- Where a drone's arm folds, its leads make a spare loop under the top deck. This part keeps the loop upright and away from the battery leads, which pass on one side of it.
- Datum: aircraft centre, x along the arm, heights from the deck's underside.
- The loop stands in the arm's plane: radius 15 mm, centre at x = 113 and 26 mm down. Two leads are 2.8 mm thick, one 2 mm. Side to side the loop takes 15 mm.
- The 1.5 mm deck has 3.4 mm holes at (95, 0), (131, 0) and, on four arms, (113, ±11).
- On the two rear arms an antenna foot with a 5 mm sole stands on the deck. Its two screws must find their thread in this part, at (113, -11) and (102, 8) on one arm, and mirrored on the other.
- Room under the deck: the block that carries the arm begins at x = 134.5. The battery bays' walls run outward from (88, ±8), at 30° to the arm. On four arms a bush's flange, 16.7 mm across and 2.5 mm thick, lies against the deck at (127, 18) or (127, -18).
- Folding pulls 40 mm of lead through, so nothing sharp may touch it.
- 300 a year, all alike.

Two jobs meet here: guiding leads and acting as the nut for an antenna foot. One printed ASA piece does both, made with its deck face on the bed so that the cheeks rise without supports.

The plate is 6.5 mm thick. A 13 mm screw through the 5 mm sole and 1.5 mm deck then ends flush with the underside and cannot prick a lead. The highest lead lies 9.6 mm below the deck, so 3 mm stays free.

Two cheeks, 1.6 mm thick and 16 mm long, reach 10 mm below the plate, past the top of the loop. They stand 16.4 mm apart, just wider than the loop. The leads slide over their edges whenever the arm folds, and square ones could cut into the insulation, so all free edges of the cheeks are rounded to 0.5 mm.

Six 2.3 mm pilot holes for thread-forming screws cover both hole patterns and their mirror image, so one shape serves every arm. The outline tapers toward the two end screws. It stays 0.5 mm off the arm's block, 0.6 mm off the bush's flange and 2 mm off the bays.

The part in build123d (millimetres):

```python
"""Lead guide. Hangs under the top deck; its cheeks keep the loop of an arm's leads upright and off the battery's leads."""

import math
from build123d import *

ARMS = 6
SECTOR = 360 / ARMS
GUIDE_ENDS, GUIDE_SCREW, GUIDE_T = (95, 131), (113, 11), 6.5  # the four screws of a lead guide, and its thickness
PILOT_29 = 2.3
MAST_FOOT_SCREW = (-11, 11)
UP = (Align.CENTER, Align.CENTER, Align.MIN)
SIDES = (1, -1)


def sin(degrees):
    return math.sin(math.radians(degrees))


def cos(degrees):
    return math.cos(math.radians(degrees))


def turned(point, degrees):
    return point[0] * cos(degrees) - point[1] * sin(degrees), point[0] * sin(degrees) + point[1] * cos(degrees)


REAR_MAST = [v - u for v, u in zip(turned((GUIDE_SCREW[0], -GUIDE_SCREW[1]), SECTOR), MAST_FOOT_SCREW[::-1])]  # its foot shares a screw with the lead guide under it


def outline(corners):
    """A face through corners (x, y) or (x, y, radius)."""
    face = Face(Wire.make_polygon([c[:2] for c in corners]))
    for c in corners:
        if len(c) > 2:
            face = face.fillet_2d(c[2], [face.vertices().sort_by_distance((c[0], c[1], 0))[0]])
    return face if face.normal_at().Z > 0 else -face


def facing(point, way):
    """A place whose z axis points that way."""
    return Location(Plane(point, z_dir=way))


def bore(point, way, d, depth):
    """A flat-bottomed hole from a point along a direction."""
    with Locations(facing(point, way)):
        Cylinder(d / 2, depth, align=UP, mode=Mode.SUBTRACT)


def slab(x, y, z, mode=Mode.ADD):
    """A box between two values of each coordinate."""
    with Locations((sum(x) / 2, sum(y) / 2, sum(z) / 2)):
        Box(abs(x[1] - x[0]), abs(y[1] - y[0]), abs(z[1] - z[0]), mode=mode)


REAR_FOOT_SCREWS = [(s * REAR_MAST[0] + t * MAST_FOOT_SCREW[1], REAR_MAST[1] + MAST_FOOT_SCREW[0]) for s in SIDES for t in SIDES]
GUIDE_PAIR = [(GUIDE_SCREW[0], s * GUIDE_SCREW[1]) for s in SIDES]

(inner, outer), (x, y) = GUIDE_ENDS, GUIDE_SCREW
foot_x, foot_y = turned(REAR_FOOT_SCREWS[1], -SECTOR)
side = [(outer + 3, 3, 2), (x + 2, y + 4, 3), (foot_x - 3, y + 1, 3), (inner - 3.5, 3, 2)]
with BuildPart() as guide:
    extrude(outline(side + [(u, -v, r) for u, v, r in reversed(side)]), -GUIDE_T)
    for s in SIDES:
        slab((x - 8, x + 8), (s * 8.2, s * 9.8), (-GUIDE_T - 10, -GUIDE_T))
    fillet([edge for edge in guide.edges() if edge.center().Z < -GUIDE_T - 0.1], 0.5)  # the cheeks' free edges, over which the leads slide
    for u, v in [(inner, 0), (outer, 0), *GUIDE_PAIR, (foot_x, foot_y), (foot_x, -foot_y)]:
        bore((u, v, 0), (0, 0, -1), PILOT_29, GUIDE_T)

result = guide.part
```
